- Keeps eight 19.05 mm balls evenly spaced on an 80 mm pitch circle in a greased bearing.
- It is fitted from one side, when the balls already lie between the rings.
- Inner ring: 68.7 mm outside diameter. Outer ring: 91.4 mm bore. It should touch neither.
- Seals close the space 12 mm from the ball plane on each side.
- It travels round with the balls at up to 570 rpm, either way, and carries no bearing load.
- Lithium grease, -15 to 80 °C.
- 20,000 a year, at low cost.

Since the balls are already in place, the cage has to snap on from one side. I make it a crown: a ring behind the balls, with two claws for each. The claws reach 4.2 mm past the ball's middle, and their mouth is 0.45 mm a side narrower than the ball. That needs a springy material, and glass-filled polyamide can be moulded complete.

The ring lies 7 to 11 mm from the ball plane, 1 mm short of the seal. It spans radii of 36 to 44 mm, about 1.7 mm clear of both bearing rings. The balls have 0.1 mm of play a side.

Catches normally have to be forced off the mould. Here each pocket has its floor inside the pitch circle and its catches outside it, under a window in the back. Steel reaches through the window to form them, so the mould draws straight. The back is hollowed between the balls to leave 1.6 mm walls, which thin to 1.0 mm beside the windows, as these widen towards the back.

The model, in FreeCAD:

```python
"""Cage. A crown: a ring behind the balls, and for each ball two claws that snap past its middle. The ring's back is cored out between the balls."""

import math

import FreeCAD as App
import Part
from FreeCAD import Vector

ball, ball_count, pitch_circle = 19.05, 8, 80
cage_back, cage_ring, cage_width, cage_wall, cage_draft, pocket_play = 11, 4, 8, 1.6, 0.75, 0.1
claw_catch, claw_lead, claw_tip = 0.45, 1, 1.2
shut_off = 3  # a pocket has its floor inside the pitch circle and its catches outside, so that both halves of the mould draw straight
pitch_radius = pitch_circle / 2
pocket_radius, claw_mouth = ball / 2 + pocket_play, ball / 2 - claw_catch
catch_z = -math.sqrt(pocket_radius**2 - claw_mouth**2)
O, Z = Vector(0, 0, 0), Vector(0, 0, 1)
turns = [App.Rotation(Z, 360 / ball_count * i) for i in range(ball_count)]
ball_places = [App.Placement(turn.multVec(Vector(pitch_radius, 0, 0)), turn) for turn in turns]


def at_balls(shape):
    """A copy of the shape at each ball."""
    return [shape.transformed(place.toMatrix()) for place in ball_places]


def cage_pocket():
    """The room for a ball at the origin: a floor that is open to the front, and beside it a catch under a window in the back."""
    flare, tip = pocket_radius + ball * math.tan(math.radians(cage_draft)), catch_z - claw_lead
    side = Vector(pocket_radius, 0, 0)

    # everything outside the parting plane
    outside = Part.makeBox(2 * ball, 4 * ball, 4 * ball, Vector(0, -2 * ball, -2 * ball))
    outside.rotate(O, Vector(0, 1, 0), -shut_off)

    top = Vector(0, 0, pocket_radius)
    middle = Vector(pocket_radius * math.sqrt(0.5), 0, pocket_radius * math.sqrt(0.5))
    arc = Part.Arc(side, middle, top).toShape()
    lines = Part.makePolygon([top, Vector(0, 0, -ball), Vector(flare, 0, -ball), side])
    floor = Part.Face(Part.Wire([arc] + lines.Edges)).revolve(O, Z, 360)

    catch = Vector(claw_mouth, 0, catch_z)
    half = math.asin(catch_z / pocket_radius) / 2
    middle = Vector(pocket_radius * math.cos(half), 0, pocket_radius * math.sin(half))
    lines = Part.makePolygon([
        side,
        Vector(pocket_radius + ball * math.tan(math.radians(shut_off)), 0, ball),
        Vector(0, 0, ball),
        Vector(0, 0, tip),
        Vector(claw_mouth + claw_lead / 2, 0, tip),
        catch,
    ])
    arc = Part.Arc(catch, middle, side).toShape()
    window = Part.Face(Part.Wire(lines.Edges + [arc])).revolve(O, Z, 360)

    return floor.cut(outside), window.common(outside)


# ring and claws, with a fillet where they meet
ring_z = cage_back - cage_ring
cage = Part.makeCylinder(pitch_radius + ball, cage_ring, Vector(0, 0, ring_z))
claws = Part.makeCone(pocket_radius + claw_tip, pocket_radius + cage_wall, cage_back - catch_z + claw_lead, Vector(0, 0, catch_z - claw_lead))
cage = cage.multiFuse(at_balls(claws)).removeSplitter()
roots = [e for e in cage.Edges if abs(e.CenterOfMass.z - ring_z) < 1e-4 and e.Length < math.pi * pitch_circle]
cage = cage.makeFillet(cage_wall / 2, roots)

# the cage's width, drafted to the front
inner, outer = pitch_radius - cage_width / 2, pitch_radius + cage_width / 2
taper = ball * math.tan(math.radians(cage_draft))
profile = Part.makePolygon([
    Vector(inner, 0, cage_back),
    Vector(outer, 0, cage_back),
    Vector(outer - taper, 0, cage_back - ball),
    Vector(inner + taper, 0, cage_back - ball),
    Vector(inner, 0, cage_back),
])
cage = cage.common(Part.Face(profile).revolve(O, Z, 360)).removeSplitter()

for room in cage_pocket():
    cage = cage.cut(at_balls(room)).removeSplitter()

# hollows in the back, between the balls
depth = cage_ring - cage_wall
hollow_z = cage_back - depth
base = Vector(0, 0, hollow_z)
band = Part.makeCylinder(outer - cage_wall, depth, base).cut(Part.makeCylinder(inner + cage_wall, depth, base))
band = band.cut(at_balls(Part.makeCylinder(pocket_radius + cage_wall, depth, base)))
hollows = []
for hollow in band.Solids:
    corners = [e for e in hollow.Edges if abs(e.CenterOfMass.z - hollow_z - depth / 2) < 1e-4]
    hollow = hollow.makeFillet(cage_wall / 2, corners)
    bottom = [e for e in hollow.Edges if abs(e.CenterOfMass.z - hollow_z) < 1e-4]
    hollows.append(hollow.makeFillet(cage_wall / 3, bottom))
cage = cage.cut(hollows).removeSplitter()

result = cage
Part.show(result)
```
